- Fixes a 32 inch monitor of 5.4 kg in front of a sheet-metal screen carrier, one on each side of a simulator.
- Datum: the monitor's centre. It has four M4 threads on a 100 mm square, and its back lies against this part.
- On the other face is the carrier, 3 mm thick, and behind that a 6 mm support arm. M6 screws come through both at 71 and 96 mm to one side, at heights of ±50 and ±80 mm.
- At 144 mm to the other side, M6 screws come through the carrier alone, at ±27 mm. They tie its upper and lower halves together.
- On the left of the machine the arm is on the opposite side of the monitor.
- Once the monitor is on, nobody can reach behind it.
- Shaken at 0.4 g. 80 a year.

With the monitor in the way no nut can be held, so the plate itself must carry the threads. That decides for S235, 6 mm thick: ten M6 holes are tapped straight into it after laser cutting.

The monitor goes on first, with M4 screws from the carrier's side. Their heads have to lie flush, because the carrier sits flat on that face, so those four holes are countersunk.

The plate is 188 mm high at the arm, where the eight screws spread the load, and steps down to 80 mm at the far end, where two screws hold the carrier's halves. A window in the middle saves weight. Hanging 84 mm from the arm's screws, the monitor's weight makes only about 4 N m.

Upper and lower halves are alike, so the same piece, turned half round, serves the other side of the machine.

The part in CadQuery (millimetres):

```python
"""Side VESA plate, as it stands on the right of the machine. The monitor's centre is at x = 256, y = 0 and its back at z = 0; y points up, and the carrier lies at z = 6."""

import cadquery as cq

CLEAR = {3: 3.4, 4: 4.5, 5: 5.5, 6: 6.6, 8: 9, 12: 13}  # clearance holes, by thread
SCREEN_BOLT_V = (50, 80)
ARM_BOLT_S = (160, 185)
OUTER_LINK_S = 400
LINK_V = 27
VESA, VESA_T, VESA_S = 100, 6, 256  # VESA MIS-D 100


def rows(columns, heights):
    return [(x, v) for x in columns for v in heights]


def up_and_down(heights):
    return [hand * v for v in heights for hand in (1, -1)]


ARM_SCREEN_BOLTS = rows(ARM_BOLT_S, up_and_down(SCREEN_BOLT_V))

half = [(ARM_BOLT_S[0] - 14, 94), (198, 94), (226, 64), (320, 64), (OUTER_LINK_S + 14, 40)]
bolts = ARM_SCREEN_BOLTS + rows([OUTER_LINK_S], up_and_down([LINK_V]))

window = (
    cq.Workplane("XY")
    .polyline([(168, 34), (320, 34), (380, 16), (380, -16), (320, -34), (168, -34)])
    .close()
    .extrude(VESA_T)
    .edges("|Z")
    .fillet(6)
)

result = (
    cq.Workplane("XY")
    .polyline(half + [(s, -v) for s, v in half[::-1]])
    .close()
    .extrude(VESA_T)
    .edges("|Z")
    .fillet(8)
    .cut(window)
    .faces(">Z")
    .workplane(origin=(0, 0, 0))
    .pushPoints(bolts)
    .hole(6)
    .faces(">Z")
    .workplane(origin=(VESA_S, 0, 0))
    .rarray(VESA, VESA, 2, 2)
    .cskHole(CLEAR[4], 9.2, 90)
)
```
